A linear actuator lifts each side brush of a sweeper. This part anchors the actuator's rear end under the deck.

Datum: the axis of the actuator's pin, which lies across the machine.
- The steel deck's flat underside is 75 mm above the axis.
- The pin screws into a steel boss, 22 mm across, that is welded to this part's inboard face. The boss has a locating spigot of 14 mm diameter and 4 mm length.
- The actuator pulls forward with up to 750 N, along a line 17 mm inboard of that face.
- Road spray and grit.
- 200 a year, two to a machine.

The pull has two effects: it bends the lug in its own plane, and, being off to one side, it twists it. A single thick plate welded under the deck takes both, so there is no need for a folded bracket. I choose 8 mm S235, laser-cut.

In its plane the root sees 750 × 75 = 56 N m. The plate widens toward the deck to 68 mm, which keeps that at 9 MPa. The widening is all to the rear, where the forward pull tries to open the weld. The twist is 750 × 21 = 16 N m and gives about 20 MPa at the pin's level; in 4 mm plate it would be more than three times that.

Round the pin the plate reaches at least 16 mm out, 5 mm past the boss, as room for its weld. The 14.3 mm hole centres the spigot, and the lower corners are rounded to 14 mm.

The part in OpenSCAD (millimetres):

```openscad
// Lift lug.

$fn = 96;

DECK_Z = 480;
ARM_T = 8;
BRUSH_ANCHOR = [492, 405];
BOSS_PILOT = [14, 4];

top = DECK_Z - BRUSH_ANCHOR[1];
foot = -16;
left = -18;
top_left = -50;
right = 18;
corner_r = 14;
eps = 0.01;

// Centres of the two rounded foot corners
lean = atan2(top - foot, top_left - left);
left_centre = [left + corner_r / tan(lean / 2), foot + corner_r];
right_centre = [right - corner_r, foot + corner_r];

module outline() {
    hull() {
        polygon([left_centre, right_centre, [right, top], [top_left, top]]);
        for (centre = [left_centre, right_centre])
            translate(centre) circle(r = corner_r);
    }
}

module lug() {
    difference() {
        linear_extrude(ARM_T) outline();
        translate([0, 0, -eps])
            cylinder(r = BOSS_PILOT[0] / 2 + 0.15, h = ARM_T + 2 * eps);
    }
}

lug();
```
